This plate ties a quadcopter's four arms together from below and carries a strapped-on payload that pulls with 50 N. Measure from the craft's centre, x towards the tail. The arms, 15 mm wide, lie on it along the 45 degree diagonals, each with M3 screws from below at 11 and 42 mm radius. M3 screws also hold standoffs at (-85, ±15), (-47, ±15), (47, ±15) and (106.5, ±11.5). A video transmitter, 51 x 30 mm, takes M2 screws at (66.5, ±10) and (86.5, ±10). Behind x = 110.8 a soft TPU tail housing reaches down beside the plate, with an underside opening 17.6 mm wide, whose wires need a floor as far as x = 136. We need 20,000 a year, for dry outdoor use.

The plate links scattered holes and sees mostly bending, so a flat blank does the job. At 20,000 a year a blanking die pays. I choose 6061-T6, 3 mm thick, because harder 7075 tends to crack at a blanked edge. The arm holes are punched and the others drilled.

Lobes run out under the arms to 54 mm radius, past the outer screws. Between the arms at each side the edge is one 26 mm arc, which avoids a sharp inner corner. The deck is 39 mm wide where it leaves the arms. If half the payload hangs at x = 75, that section sees 25 x 45/58.5 = 19 MPa, far below yield.

A tongue 14 mm wide runs back to x = 136.5. It enters the tail housing with 1.8 mm to spare on each side and floors the wires. The 2.5 mm fillets at its root pass the corners of the opening by only 0.2 mm, but the housing is soft and gives if they touch. M3 holes are 3.2 mm and M2 holes 2.2 mm.

The model, in build123d:

```python
"""Bottom plate."""

import math
from build123d import *

ARM_W = 15
PLATE_T = 3
ARCH_R = 26
M2_HOLE = 2.2
M3_HOLE = 3.2
OUTER_SCREW_R = 42
INNER_SCREW_R = 11
ARM_SCREWS = (INNER_SCREW_R, OUTER_SCREW_R)  # radii of the two screws that hold each arm
LOBE_END = 54
FRONT_X, MID_X, REAR_X, POST_Y, REAR_Y = -85, 47, 106.5, 15, 11.5
POSTS = [(x, side * y) for x, y in ((FRONT_X, POST_Y), (-MID_X, POST_Y), (MID_X, POST_Y), (REAR_X, REAR_Y)) for side in (-1, 1)]
NOSE_X = -93.5
DECK_END = 110.5
TONGUE_END, TONGUE_HALF = 136.5, 7  # floors the tail mount under its leads
ROTORS = [("rear right", 45, -1, 45, 15), ("front right", 135, 1, 17, 25), ("rear left", -45, 1, 77, 38), ("front left", -135, -1, 102, 10)]
VTX_X = 76.5
VTX_HOLES = 20


def polar(radius, angle):
    return radius * math.cos(math.radians(angle)), radius * math.sin(math.radians(angle))


def rounded(corners):
    """A face through corners (x, y, radius)."""
    with BuildSketch() as sketch:
        with BuildLine():
            FilletPolyline(*[c[:2] for c in corners], radius=[c[2] for c in corners], close=True)
        make_face()
    return sketch.sketch


def both_sides(half):
    """All corners of an outline from those of its +y half."""
    return half + [(x, -y, r) for x, y, r in reversed(half) if y]


def lobe(end, radius):
    """The corners of a plate from the arch between two arms, round the end of its lobe on the +x +y arm."""
    along, across = end / math.sqrt(2), ARM_W / 2 / math.sqrt(2)
    return [(along - across, along + across, radius), (along + across, along - across, radius)]


def fore(corners):
    """The same corners on the nose's side."""
    return [(-x, y, r) for x, y, r in reversed(corners)]


CROTCH = ARM_W / math.sqrt(2)
NOSE = [(NOSE_X, 19.5, 5), (-78, 19.5, 4), (-74, 17, 4), (-54, 17, 4), (-50, 19.5, 4), (-19.5 - CROTCH, 19.5, 2.5)]
DECK = [(19.5 + CROTCH, 19.5, 2.5), (58, 19.5, 5), (65, 15, 5), (85, 15, 4), (90, 18.5, 3), (96, 16, 4), (DECK_END, 16, 3)]
TONGUE = [(DECK_END, TONGUE_HALF, 2.5), (TONGUE_END, TONGUE_HALF, 2)]
BOTTOM_OUTLINE = both_sides(NOSE + fore(lobe(LOBE_END, 4)) + [(0, CROTCH, ARCH_R)] + lobe(LOBE_END, 4) + DECK + TONGUE)
ARM_HOLES = [polar(r, bearing) for r in ARM_SCREWS for _, bearing, *_ in ROTORS]
VTX_SCREWS = [(VTX_X + i * VTX_HOLES / 2, j * VTX_HOLES / 2) for i in (-1, 1) for j in (-1, 1)]

with BuildPart() as plate:
    extrude(rounded(BOTTOM_OUTLINE), PLATE_T)
    with Locations(*ARM_HOLES, *POSTS):
        Hole(M3_HOLE / 2)
    with Locations(*VTX_SCREWS):
        Hole(M2_HOLE / 2)

result = plate.part
```
